Sliding jaw that carries a gripper's finger. Origin: centre of the finger face, x outward, closed position; 1,500 a year.

- Guide: 27 mm wide, floor 40 mm below the origin. Three grooves a side at 15, 22.5 and 30 mm down, 3.5 mm wide at mid-depth, 38 mm across, 12° flanks. It ends at x = 34.5 mm; travel is 8 mm outward.
- Drive: a T-head 18.5 mm wide and 7.88 mm thick on an 8.5 mm web, leaning inward going up, 20° from vertical. Its inner face crosses x = −34.6 mm at 27.5 mm down. At assembly the jaw is pushed in until it stops against the head, which then drops into it.
- A fixed cover, underside 4 mm down, lies over everything inward of x = −26.5 mm.
- Finger: two M10 screws at x = ±16 mm with 14 mm centring sleeves, 3 mm deep.
- Load: up to 6,100 N outward; tipping 280 N·m.
- Greased from outside.

The jaw slides under load on both its guide and the T-head, so it needs hard, ground faces on a tough core. I mill it from 16MnCr5 bar, broach the T-slot, case harden and grind.

- It is 26.94 mm wide, which leaves 0.03 mm a side. The rib flanks have 0.04 mm of play, and the other faces in the guide stand 0.3 mm clear.
- The sloping T-slot is 8 mm thick and 19 mm wide, behind lips 7 mm thick.
- The inner part steps down 4.5 mm and clears the cover by 0.5 mm. The lips lie 3 mm lower still, so the slot's floor stands above them and stops the jaw on the T-head at assembly.
- A nipple seat is sunk in the outer end. From it, drilled ways lead grease to the T-slot and to a pocket across the ribs on each side. The pockets sit near mid-length, where tipping loads the ribs least.

CAD program (build123d, mm):

```python
"""Base jaw."""

import math
from build123d import *

WEDGE_ANGLE = 20  # from vertical
WEDGE_SLOPE = math.tan(math.radians(WEDGE_ANGLE))
LEAD_IN = 0.6  # on the jaws' noses, the T-slots' mouths and the T-heads
FINGER_TAP = (10, 1.5, 8.5, 19, 23)
NIPPLE_TAP = (6, 1, 5, 9, 48)  # its core runs on as the grease way
SLOT_W = 27
SLOT_DEPTH, GROOVE_SPAN = 38, 38
RIB_COUNT, RIB_PITCH, RIB_FIRST = 3, 7.5, 13
RIB_H, RIB_T, FLANK_ANGLE = 5.5, 3.5, 12
RIB_DEPTHS = [RIB_FIRST + k * RIB_PITCH for k in range(RIB_COUNT)]
SIDE_PLAY, FLANK_PLAY, GUIDE_RELIEF = 0.03, 0.04, 0.3  # on the running faces, and on those that stay clear
JAW_PROUD = 2
FINGER_PITCH = 32
FINGER_HOLES = (-FINGER_PITCH / 2, FINGER_PITCH / 2)
JAW_END, PAD_START = 32, -25.5
JAW_STEP, JAW_NOSE = 4.5, -50.5  # the part that runs under the cover
JAW_H = JAW_PROUD + SLOT_DEPTH - GUIDE_RELIEF
JAW_W = SLOT_W - 2 * SIDE_PLAY
JAW_ROOT_W = SLOT_W - 2 * GUIDE_RELIEF
JAW_SIDE_H = 10  # ground band above the ribs
LIP_T, T_SLOT_T, T_SLOT_W, T_NECK_W = 7, 8, 19, 9
T_FILLET, T_EDGE = 1, 0.8  # in the corners of T-slot and T-head, and the chamfer that clears it
LIP_DROP = 3  # a rounded step: the T-slot's floor stands above its lips, and stops the jaw on its T-head at assembly
LIP_TOP = JAW_STEP + LIP_DROP
NIPPLE_DEPTH, NIPPLE_SEAT_D, NIPPLE_SEAT_DEPTH = 29, 13, 3.5  # grease nipple, sunk in the outer end
GREASE_D, GREASE_BRANCH_X = 3, -18  # ways to both guides and to the T-slot
GREASE_POCKET_D, GREASE_POCKET_Y, GREASE_POCKET_TOP = 10, 17.5, 12  # across all ribs, at mid-length where they bear least
SLEEVE_SEAT_D, SLEEVE_SEAT_DEPTH = 14, 3
ON_FLOOR = (Align.CENTER, Align.CENTER, Align.MIN)
HANGING = (Align.CENTER, Align.CENTER, Align.MAX)


def polar(radius, angle, z=0, side=0):
    """The point at radius along a ray, and side to its left."""
    return Vector(radius, side, z).rotate(Axis.Z, angle)


def radial(radius, angle, z):
    """A plane that faces outward along a ray, with its x up."""
    return Plane(polar(radius, angle, z), x_dir=(0, 0, 1), z_dir=polar(1, angle))


def slope_plane(x, z):
    """Square to the T-slot's slope: its x runs outward through lip and T-head, its z up the slope."""
    lean = math.radians(WEDGE_ANGLE)
    return Plane((x, 0, z), x_dir=(math.cos(lean), 0, math.sin(lean)), z_dir=(-math.sin(lean), 0, math.cos(lean)))


def on_slope(x0, z0, behind, z):
    """The x at height z of a sloping face that lies behind the slope through x0, z0."""
    return x0 + behind / math.cos(math.radians(WEDGE_ANGLE)) + (z0 - z) * WEDGE_SLOPE


def slot_x(behind, z):
    return on_slope(JAW_NOSE, -JAW_STEP, behind, z)


def outline(points, plane=Plane.XZ):
    with BuildSketch(plane) as sketch:
        with BuildLine():
            Polyline(*points, close=True)
        make_face()
    return sketch.sketch


def flank(y, play=0):
    """Half the thickness of a guide rib at y from the jaw's middle."""
    return RIB_T / 2 - play - (y - (SLOT_W + GROOVE_SPAN) / 4) * math.tan(math.radians(FLANK_ANGLE))


def ribs(root, tip, face_z, play=0):
    """The corners of one side's ribs, going down."""
    return [(y, face_z - depth + way * flank(y, play)) for depth in RIB_DEPTHS for y, way in ((root, 1), (tip, 1), (tip, -1), (root, -1))]


def both_sides(points):
    return points + [(-y, z) for y, z in reversed(points)]


def jaw_section():
    side, root = JAW_W / 2, JAW_ROOT_W / 2
    return both_sides([(side, 0), (side, -JAW_SIDE_H), (root, -JAW_SIDE_H), *ribs(root, root + RIB_H, -JAW_PROUD, FLANK_PLAY), (root, -JAW_H)])


def t_slot_mouths():
    """Neck and slot where they open in the top of the lips, as (from x, to x, width)."""
    end = slot_x(LIP_T + T_SLOT_T, -JAW_STEP) - LIP_DROP - 2 * LEAD_IN
    return [(JAW_NOSE - T_FILLET, end, T_NECK_W), (slot_x(LIP_T, -LIP_TOP), end, T_SLOT_W)]


def tapped(tap):
    """The room of a tapped hole, down from z = 0."""
    thread, _, core, thread_depth, drill_depth = tap
    with BuildPart() as hole:
        Cylinder(thread / 2, thread_depth, align=HANGING)
        Cylinder(core / 2, drill_depth, align=HANGING)
    return hole.part


def t_slot_section():
    """Square to the slope, with x = 0 on the jaw's sloping end"""
    neck = T_NECK_W / 2
    half = [(-1, neck), (LIP_T - T_EDGE, neck), (LIP_T, neck + T_EDGE), (LIP_T, T_SLOT_W / 2), (LIP_T + T_SLOT_T, T_SLOT_W / 2)]
    with BuildSketch() as slot:
        Polygon(*[(x, -y) for x, y in half], *reversed(half), align=None)
        corners = slot.vertices().group_by(Axis.Y)
        fillet(corners[0] + corners[-1], T_FILLET)
    return slot.sketch


slope = slope_plane(JAW_NOSE, -JAW_STEP)
nose = Plane(slope.origin, z_dir=-slope.x_dir)
with BuildPart() as jaw:
    extrude(outline(jaw_section(), Plane.YZ.offset(JAW_END)), JAW_END - slot_x(0, 0), dir=(-1, 0, 0))
    # Sloping end, with a lead-in round sides and ribs
    split(bisect_by=nose.offset(-LEAD_IN), keep=Keep.BOTTOM)
    extrude(jaw.faces().filter_by(nose)[0], LEAD_IN, taper=45)
    # Steps under the cover and down to the lips
    with Locations((PAD_START, 0, 0)):
        Box(JAW_H, SLOT_W, JAW_STEP, align=(Align.MAX, Align.CENTER, Align.MAX), mode=Mode.SUBTRACT)
    with BuildSketch(Plane.XZ):
        with Locations((slot_x(LIP_T + T_SLOT_T, -JAW_STEP), -LIP_TOP)):
            RectangleRounded(JAW_H, LIP_TOP, LIP_DROP, align=(Align.MAX, Align.MIN))
    extrude(amount=SLOT_W / 2, both=True, mode=Mode.SUBTRACT)
    # T-slot for the T-head, with a lead-in round its mouth
    extrude(slope * t_slot_section(), 2 * JAW_H, both=True, mode=Mode.SUBTRACT)
    for start, end, width in t_slot_mouths():
        with BuildSketch(Plane(((start + end) / 2, 0, -LIP_TOP), x_dir=(1, 0, 0), z_dir=(0, 0, -1))):
            RectangleRounded(end - start + 2 * LEAD_IN, width + 2 * LEAD_IN, T_FILLET + LEAD_IN)
        extrude(amount=2 * LEAD_IN, taper=45, mode=Mode.SUBTRACT)
    # Grease way from the nipple to the T-slot's floor and to a pocket across the ribs of each side
    with Locations(radial(JAW_END - NIPPLE_SEAT_DEPTH, 0, -NIPPLE_DEPTH)):
        Cylinder(NIPPLE_SEAT_D / 2, NIPPLE_SEAT_DEPTH, align=ON_FLOOR, mode=Mode.SUBTRACT)
        add(tapped(NIPPLE_TAP), mode=Mode.SUBTRACT)
        with Locations((0, 0, -NIPPLE_TAP[4])):
            Cone(0, NIPPLE_TAP[2] / 2, 0.18 * NIPPLE_TAP[2], align=HANGING, mode=Mode.SUBTRACT)
    with Locations(Plane((GREASE_BRANCH_X, 0, -NIPPLE_DEPTH), z_dir=nose.z_dir)):
        Cylinder(GREASE_D / 2, LIP_T + T_SLOT_T, align=ON_FLOOR, mode=Mode.SUBTRACT)
    with Locations(Plane.XZ.shift_origin((0, 0, -NIPPLE_DEPTH))):
        Hole(GREASE_D / 2)
    with BuildSketch(Plane.XY.offset(-JAW_H)):
        with PolarLocations(GREASE_POCKET_Y + RIB_H / 2, 2, 90):
            SlotCenterToCenter(RIB_H, GREASE_POCKET_D)
    extrude(amount=JAW_H - GREASE_POCKET_TOP, mode=Mode.SUBTRACT)
    with Locations(*[(x, 0) for x in FINGER_HOLES]):
        add(tapped(FINGER_TAP), mode=Mode.SUBTRACT)
        Hole(SLEEVE_SEAT_D / 2, SLEEVE_SEAT_DEPTH)

result = jaw.part
```
